The spray tank lifts out of the drone by hand and should hold 16 kg of mix. 600 a year.

x forward from the rotor centre, z up from the deck.
- Four pads, 4 mm high, at x -56 and 160, y ±124.
- A lined well through the frame, z 1.5 to -54.5. Its opening lies 10.6 mm outside the polygon (-70, ±86), (-45, ±104), (3.5, ±104), (52, ±73). The ground is at z -321; the drain fitting needs 21 mm.
- A sprung hook in the well's front, 48 mm wide, reaches back to x 58.4, its flat underside at z -54.5. It must hold the tank down.
- Outlet at x 120 in the underside, drain at the lowest point; both fittings weld into 25 mm holes.
- Filler neck, 98 mm spigot, under a 120 mm cap.
- Battery behind x -94, between y ±48 behind x -101; it lifts straight up. Tail cover behind x -88, up to z 34. Bulkhead at x 217. The canopy narrows from y ±152 at x 170 to ±108 at x 216.

Farm chemicals, sun, 1.7 g when full.

Polyethylene stands farm chemicals and can be welded to its fittings. I take a UV-stabilised grade, since the sun makes plain polyethylene brittle. At 600 a year I rotomould it: the tool is cheap, and the hollow handle comes in the same shot. Walls are 2.3 mm.

Broad shoulders rest on the pads, and a sump goes down through the well to z -271.5, which keeps the liquid low and drains it to one point. Shallow ribs on its flanks run 1.6 mm from the liner and guide it. Rotomoulding scatters by about 1%, or 2.3 mm over the 226 mm across the ribs, where the well leaves 3.2 mm; with 0.6 mm a side some tanks would jam. The sump's slanting flanks keep about the same distance as the ribs. Fore and aft the sump's 142 mm scatter by 1.4 mm, where the well leaves only 1.2 mm, but a shorter sump would cost the hook some of its 3.6 mm of bite. So it keeps its length, and each tank must pass a gauge of the well with its hook, which sorts out those too long or too short. A groove across the front, 6 mm deep, has a square lower edge 1 mm under the hook; the slope above it is for the mould.

The handle stands over the front half. Its opening is 121 mm long, since a gloved hand needs about 120 mm; one of 91 mm would be too short even for a large bare hand. The dish under it reaches as far forward. The full tank's weight lies about 57 mm behind the grip's middle, so the other hand must steady it at the filler. Behind the handle only 84 mm of tank remain, too little for an upright 120 mm cap, so the filler leans back by 38 degrees.

It holds about 16.3 L to the filler's lip, so the 16 kg go in even as plain water. That sets the roof's height: 15 mm lower, over some 800 cm², the tank would lose 1.2 L, and plain water would fall 0.9 kg short.

The model, in build123d:

```python
"""Tank, of UV-stabilised polyethylene. z is up from the ground here; the deck lies at z 321.5."""

import functools
import math
from collections import namedtuple
from build123d import *

SIDES = (1, -1)  # left, right
UP = (0, 0, 1)
DOWN = (0, 0, -1)
FORE = (1, 0, 0)
LEFT = (0, 1, 0)
STANDING = (Align.CENTER, Align.CENTER, Align.MIN)
PITCH = {3: 0.5, 4: 0.7, 5: 0.8, 6: 1.0, 8: 1.0}  # M8 is fine
DRILL_POINT = 118
TAP_RUN_OUT = 3  # pitches of core hole under a blind thread
LEAD_IN = 0.5
Drilled = namedtuple("Drilled", "at way d depth tapped blind", defaults=(False, False))
ARM_Z = 295
FRAME_H, FRAME_Y, PLATE_T = 50, 133, 1.5
FRAME_HIGH = ARM_Z + FRAME_H / 2
DECK_Z = FRAME_HIGH + PLATE_T
TANK_WALL, TANK_PAD_H = 2.3, 4
TANK_FLOOR = DECK_Z + TANK_PAD_H
TANK_R = 10
SUMP_Z = 50
TANK_SEAT = TANK_FLOOR + TANK_R
TANK_ROWS = [
    (-77, 409, (125, 394), (110, 406), (86, 407), (70, 408), (40, 409)),
    (-64, 419, (136, 400), (116, 417), (86, 418), (70, 418.5), (40, 419)),
    (-46, 435, (140, 404), (121, 430), (86, 434), (70, 435), (40, 435)),
    (-14, 451, (140, 405), (123, 431), (86, 436), (73, 453), (40, 452)),
    (44, 445, (140, 405), (124, 430), (86, 435), (73, 454), (40, 446)),
    (70, 444, (140, 404), (130, 426), (86, 435), (73, 454), (40, 445)),
    (96, 445, (144, 400), (140, 417), (86, 434), (73, 454), (40, 446)),
    (124, 445, (144, 398), (140, 415), (86, 434), (73, 452), (40, 446)),
    (152, 459, (144, 396), (140, 413), (86, 433), (73, 449), (40, 457)),
    (170, 461, (141, 395), (137, 413), (86, 433), (73, 455), (40, 459)),
    (188, 460, (127, 401), (123, 418), (86, 432), (73, 455), (40, 458)),
    (206, 458, (110, 408), (107, 424), (86, 430), (73, 453), (40, 456)),
]
TANK_BLENDS, TANK_END_R, TANK_STEP = (12, 12, 8, 5, 6, 14), 8, 4  # how far each corner's blend reaches along its sides, from the floor's up
SUMP_PLAN = [(-70, 84.8), (-48, 100.8), (7, 100.8), (52, 71.8)]  # its slanting flanks leave the well room for the scatter of rotomoulding
SUMP_BLOCKS = [
    ([*((x, y, z) for x, y in SUMP_PLAN for z in (SUMP_Z + 24, 350)), (30, 50, SUMP_Z + TANK_R), (-50, 50, SUMP_Z + TANK_R)], TANK_R),
    ([(x, 105, z) for x in (-35, -2) for z in (SUMP_Z + 30, 345)], 8),  # the side ribs, 1.6 mm from the well's liner
]
TANK_HANDLE, HANDLE_R, HANDLE_BLEND = [(6, 5, 499), (156, 5, 499), (198, 11, 449), (198, 14, 424), (6, 14, 424)], 7, 4
HANDLE_EYE, HANDLE_EYE_R = [(26, 486), (147, 486), (164, 461), (142, 433), (56, 433)], 12  # x, z; long enough for a gloved hand
BEAD_DEPTH, BEAD_FLOOR, BEAD_RAMP = 6, 8, 9
SUMP_LEDGE_Z = 266  # the groove's square lower flank, 1 mm under the well's hook
CAP_TOP, NECK_LEAN = (-54, 0, 490), 38
NECK_D, NECK_FOOT_D, NECK_SHOULDER, NECK_END, NECK_BLEND = 116, 134, 21, 116, 5  # shoulder and end: under the cap's top
NECK_SPIGOT = 98
COUPLING_X, STRAINER_X, TANK_PORT_D, TANK_MOUTH = 120, -10, 25, NECK_SPIGOT + 1


def outline(points, plane=Plane.XY, radius=0, grow=0):
    """A polygon on a plane, moved outward by grow, with rounded corners."""
    area = sum(a[0] * b[1] - a[1] * b[0] for a, b in zip(points, [*points[1:], points[0]]))
    with BuildSketch(plane) as shape:
        Polygon(*(points if area > 0 else points[::-1]), align=None)
        if grow:
            offset(amount=grow, kind=Kind.INTERSECTION)
        if radius:
            fillet(shape.vertices(), radius)
    return shape.sketch


def turned(profile, mode=Mode.ADD):
    """Revolves a profile of (radius, z) about z."""
    revolve(outline(profile, Plane.XZ), Axis.Z, mode=mode)


def facing(at, way):
    """A place whose z points that way."""
    return Plane(origin=at, z_dir=way, x_dir=LEFT if abs(way[0]) == 1 else FORE if way[0] == 0 else None).location


def rod(at, way, d, length, mode=Mode.ADD):
    with Locations(facing(at, way)):
        Cylinder(d / 2, length, align=STANDING, mode=mode)


def bore(at, way, d, length):
    rod(at, way, d, length, Mode.SUBTRACT)


def drill(holes):
    """Cuts drilled holes; a blind thread stands on its core hole and the drill's point."""
    for hole in holes:
        bore(hole.at, hole.way, hole.d, hole.depth)
        if hole.blind:
            core, depth = hole.d - PITCH[hole.d], hole.depth + TAP_RUN_OUT * PITCH[hole.d]
            bore(hole.at, hole.way, core, depth)
            with Locations(facing(hole.at, hole.way) * Pos(0, 0, depth)):
                Cone(core / 2, 0, core / 2 / math.tan(math.radians(DRILL_POINT / 2)), align=STANDING, mode=Mode.SUBTRACT)


def spot(place, x=0, y=0, z=0):
    """Where a point of a placed piece lies."""
    return tuple((place * Pos(x, y, z)).position)


def heading(place, way):
    """Where a direction of a placed piece points."""
    return tuple(Vector(spot(place, *way)) - place.position)


def cap_place():
    return Pos(CAP_TOP) * Rot(0, -NECK_LEAN, 0)


def rounded_block(half, radius):
    with BuildPart() as body:
        ConvexPolyhedron([(x, side * y, z) for x, y, z in half for side in SIDES])
        offset(amount=radius, kind=Kind.ARC)
    return body.part


def sump_wall(end):
    """The x of the sump's front (1) or rear (-1) wall."""
    return SUMP_PLAN[-(end > 0)][0] + end * TANK_R


def sump_bead(inset):
    """The section of the groove across the front wall, in which the well's hook catches."""
    floor, air, high, edge = sump_wall(1) - BEAD_DEPTH, sump_wall(1) + BEAD_DEPTH, SUMP_LEDGE_Z + BEAD_FLOOR, LEAD_IN + inset
    return outline([(floor, SUMP_LEDGE_Z), (floor, high), (air, high + 2 * BEAD_RAMP), (air, SUMP_LEDGE_Z - BEAD_DEPTH - edge), (sump_wall(1) - edge, SUMP_LEDGE_Z)], Plane.XZ, 0.6 + inset, inset)


def eased(rows, step):
    """Rows of numbers at even steps of the first, on curves that pass through the given ones and never overshoot them."""
    rates = [[(v - u) / (b[0] - a[0]) for u, v in zip(a, b)] for a, b in zip(rows, rows[1:])]
    slopes = [rates[0], *([2 * p * q / (p + q) if p * q > 0 else 0 for p, q in zip(a, b)] for a, b in zip(rates, rates[1:])), rates[-1]]
    length, out = rows[-1][0] - rows[0][0], []
    count = round(length / step)
    for x in (rows[0][0] + length * n / count for n in range(count + 1)):
        k = max(n for n in range(len(rows) - 1) if rows[n][0] <= x)
        h = rows[k + 1][0] - rows[k][0]
        t = (x - rows[k][0]) / h
        out.append([(1 + 2 * t) * (1 - t) ** 2 * a + t * (1 - t) ** 2 * h * p + t * t * (3 - 2 * t) * b + t * t * (t - 1) * h * q for a, b, p, q in zip(rows[k], rows[k + 1], slopes[k], slopes[k + 1])])
    return out


def tank_corners(row):
    """The left half of a section, from the floor's middle to the top's."""
    return [Vector(0, TANK_FLOOR), Vector(row[2], TANK_FLOOR), *(Vector(y, z) for y, z in zip(row[2::2], row[3::2])), Vector(0, row[1])]


def tank_section(x, corners, insets, wall):
    """A section with blended corners, each of its sides moved inward by its own inset."""
    ways = [(b - a).normalized() for a, b in zip(corners, corners[1:])]
    points = [corners[0] + (0, insets[0])]
    for corner, before, after, near, far in zip(corners[1:], ways, ways[1:], insets, insets[1:]):
        points.append(corner + Vector(UP).cross(before * near + after * far) / (1 + before.dot(after)))
    points.append(corners[-1] - (0, insets[-1]))
    reaches = (0, *TANK_BLENDS, 0)
    sides = [(b - a) / math.hypot((d - c).length, p + q) for a, b, c, d, p, q in zip(points, points[1:], corners, corners[1:], reaches, reaches[1:])]
    blends = [reach - wall * a.cross(b).Z / (1 + a.dot(b)) for reach, a, b in zip(TANK_BLENDS, ways, ways[1:])]
    poles = [(point - before * reach, point, point + after * reach) for point, before, after, reach in zip(points[1:], sides, sides[1:], blends)]
    with BuildSketch(Plane.YZ.offset(x)) as section:
        with BuildLine():
            for blend in poles:
                Bezier(*blend)
            for blend, following in zip(poles, poles[1:]):
                Line(blend[-1], following[0])
            mirror(about=Plane.YZ)
            floor, top = poles[0][0], poles[-1][-1]
            Line(floor, (-floor.X, floor.Y))
            Bezier(top, points[-1], (-top.X, top.Y))
        make_face()
    return section.sketch


def tank_hull(inset):
    """The body over the deck, with its stepped shoulders, spine and finger dish; both end walls have a round edge."""
    rows = eased([(x, top, *(size for corner in corners for size in corner)) for x, top, *corners in TANK_ROWS], TANK_STEP)

    def section(k, turn=0):
        """At a row; or past an end row, so far round the edge."""
        (before, after), corners = (rows[max(k - 1, 0)], rows[min(k + 1, len(rows) - 1)]), tank_corners(rows[k])
        moves = [(b - a) / (after[0] - before[0]) for a, b in zip(tank_corners(before), tank_corners(after))]
        leans = [(p + q).dot(Vector(UP).cross((b - a).normalized())) / 2 for a, b, p, q in zip(corners, corners[1:], moves, moves[1:])]
        radius, angle = TANK_END_R - inset, math.radians(turn)
        past = radius * math.sin(angle)
        return tank_section(rows[k][0] + past, [corner + move * past for corner, move in zip(corners, moves)], [inset * math.hypot(1, lean) + radius * (1 - math.cos(angle)) for lean in leans], inset)

    last, round_edge = len(rows) - 1, (0, 22.5, 45, 67.5, 90)
    with BuildPart() as hull:
        loft([section(k) for k in range(last + 1)])
        loft([section(0, -turn) for turn in round_edge])
        loft([section(last, turn) for turn in round_edge])
    return hull.part


def tank_handle(inset):
    with BuildPart() as body:
        add(rounded_block(TANK_HANDLE, HANDLE_R - inset))
        extrude(outline(HANDLE_EYE, Plane.XZ, HANDLE_EYE_R + inset, inset), FRAME_Y, both=True, mode=Mode.SUBTRACT)
        fillet([edge for face in body.faces() for wire in face.inner_wires() for edge in wire.edges()], HANDLE_R - inset)
    return body.part


def tank_turret(inset):
    with BuildPart() as body:
        turned([(0, -NECK_SHOULDER - inset), (NECK_D / 2 - inset, -NECK_SHOULDER - inset), (NECK_FOOT_D / 2 - inset, inset - NECK_END), (0, inset - NECK_END)])
        fillet(body.edges().group_by(Axis.Z)[-1], 4 - inset)
    return body.part.moved(cap_place()).split(Plane.XY.offset(TANK_SEAT + 40))


@functools.cache
def tank_body(inset):
    """The tank's skin, or with an inset the room in it."""
    with BuildPart() as body:
        add([tank_hull(inset), tank_turret(inset)])
        foot = body.faces().filter_by(GeomType.CONE).edges()
        fillet([edge for edge in foot if edge.geom_type not in (GeomType.LINE, GeomType.CIRCLE)], NECK_BLEND + inset)
        add(tank_handle(inset))
        fillet(body.edges(Select.NEW), HANDLE_BLEND + inset)
        for half, radius in SUMP_BLOCKS:
            add(rounded_block(half, radius - inset))
        extrude(sump_bead(inset), FRAME_Y, both=True, mode=Mode.SUBTRACT)
    return body.part


def tank_ports():
    return [Drilled((COUPLING_X, 0, TANK_FLOOR), UP, TANK_PORT_D, 2 * TANK_WALL), Drilled((STRAINER_X, 0, SUMP_Z), UP, TANK_PORT_D, 2 * TANK_WALL)]


with BuildPart() as tank:
    add(tank_body(0))
    add(tank_body(TANK_WALL), mode=Mode.SUBTRACT)
    bore(CAP_TOP, heading(cap_place(), DOWN), TANK_MOUTH, NECK_SHOULDER + 2 * TANK_WALL)
    drill(tank_ports())

result = tank.part
```
